- Brings the motor's torque down a hollow steering leg to a bevel gear at a boat's propeller.
- Datum: the leg's lower end, heights upward.
- Two ball bearings, 5 x 11 x 5, inner ring 6.9 across. Their seats in the leg run from 0 to 5 and from 135.5 to 140.5, and the outer rings may slide. Between them the leg's bore is 9.5.
- Bevel gear: one of a mitre pair, module 0.8, 15 teeth, 2.8 wide, bore 4, its back at 0, with 7.5 of room below for the shaft. It must not slip.
- Motor coupling: bore 5, starts at 141.5, with a set screw at 145.5.
- 0.14 N m rated, 0.3 at peak, up to 4,700 rpm, both ways.
- The lower end runs in gear oil, in a leg that stands in salt water.
- 3 a year.

Shoulders locate the bearings and the bevel gear, so the lengths matter most. I turn the ends on 6.5 mm drawn 316 bar and grind the two bearing journals to 5.004, a light press in the inner rings. The middle stays as drawn. At 6.5 it touches only the 6.9 inner rings and clears the leg's bore by 1.5 all round.

The shoulders are 130.6 apart and the seats 130.5, so the shaft has 0.1 of end float and can't jam as it warms. The lower end is 4.02 and knurled, and presses into the bevel gear. The upper end is 4.98 and reaches 8.5 into the coupling, past its set screw.

At 0.3 N m the bevel gear's teeth push sideways with 60 N, 7.5 below its back. That bends the thinnest section, the 4.02 end, with 71 MPa, and the torque adds 24 MPa of shear: 82 MPa together, where even soft 316 bears 205 before it yields. But the bending reverses with every turn of the shaft. Smooth, soft 316 bears about 200 of that for good, and only about 80 in this sharp, knurled corner under a pressed-on gear. The 71 at peak stays just below that, and the rated 0.14 N m bend it with 33. With 135.6 between the bearings' middles, the shaft would start to whirl near 40,000 rpm, far above its speed.

The part in build123d (millimetres):

```python
"""Drive shaft, upright. z = 0 is its own lower end, 7.5 below the leg's."""

import math
from itertools import accumulate
from build123d import *

X = Vector(1, 0, 0)
LEAD_IN = 0.3
SMALL_BEARING = (5, 6.9, 11, 5)
PROP_Z = -17
BEVEL_BACK = 12.5
LEG_Z = PROP_Z + BEVEL_BACK
LEG_TOP = 136
BEVEL_SEAT, SPINDLE_D, END_FLOAT = (4.02, 7.5), 5.004, 0.1  # a knurled seat; k5; a shaft holds its bearings this much further apart than their seats do
JOURNAL, SPINDLE_EDGE = (SPINDLE_D, SMALL_BEARING[3]), 0.2
DRIVE_SHAFT = [BEVEL_SEAT, JOURNAL, (6.5, LEG_TOP - LEG_Z - 2 * JOURNAL[1] + END_FLOAT), JOURNAL, (4.98, 9.4)]


def half_outline(points):
    """The face between the z axis and (radius, z) points."""
    corners = [(0, points[0][1]), *points, (0, points[-1][1])]
    corners = [p for k, p in enumerate(corners) if k == 0 or math.dist(p, corners[k - 1]) > 1e-9]
    return Face(Wire.make_polygon([(r, 0, z) for r, z in corners]))


def shaft_line(steps, start=0.0, edge=LEAD_IN):
    """The (radius, z) corners of a shaft from (diameter, length) steps, with each outer edge chamfered."""
    points, z = [], start
    for k, (d, length) in enumerate(steps):
        r = d / 2
        before, after = (steps[i][0] / 2 if 0 <= i < len(steps) else 0 for i in (k - 1, k + 1))
        points += [(r - edge, z), (r, z + edge)] if edge and r - before > edge else [(r, z)]
        z += length
        points += [(r, z - edge), (r - edge, z)] if edge and r - after > edge else [(r, z)]
    return points


def bore_line(steps, start=0.0, mouths=(True, True), edge=LEAD_IN):
    """The corners of a stepped bore, with a lead-in at each open mouth."""
    levels = list(accumulate((length for _, length in steps), initial=start))
    points = [(d / 2, z) for (d, _), a, b in zip(steps, levels, levels[1:]) for z in (a, b)]
    (r0, z0), (r1, z1) = points[0], points[-1]
    first = [(r0 + edge, z0), (r0, z0 + edge)] if mouths[0] else points[:1]
    last = [(r1, z1 - edge), (r1 + edge, z1)] if mouths[1] else points[-1:]
    return first + points[1:-1] + last


def bored(steps, start=0.0, mouths=(True, True)):
    return half_outline(bore_line(steps, start, mouths))


def drills(holes):
    """The solids that these holes take away."""
    tools = []
    for h in holes:
        r, mouth = h["d"] / 2, (h["tap"] or h["d"]) / 2
        points = [(h["sink"] / 2 + 0.5, -0.5), (mouth, h["sink"] / 2 - mouth)] if h["sink"] else [(mouth, -0.5)]
        points += [(mouth, h["tap_depth"]), (r, h["tap_depth"])] if h["tap"] else []
        points += [(r, h["depth"]), (0, h["depth"] + 0.6 * r)]
        face = Face(Wire.make_polygon([(0, 0, -0.5), *((x, 0, z) for x, z in points)]))
        tools.append(Plane(h["at"], x_dir=None if h["along"].X else X, z_dir=h["along"]) * Solid.revolve(face, 360, Axis.Z))
    return tools


steps = DRIVE_SHAFT
bores = ()
holes = ()
start = 0.0
mouths = (True, True)
edge = SPINDLE_EDGE

with BuildPart() as piece:
    revolve(half_outline(shaft_line(steps, start, edge)), Axis.Z)
    if bores:
        revolve(bored(bores, start, mouths), Axis.Z, mode=Mode.SUBTRACT)
    if holes:
        add(drills(holes), mode=Mode.SUBTRACT)

result = piece.part
```
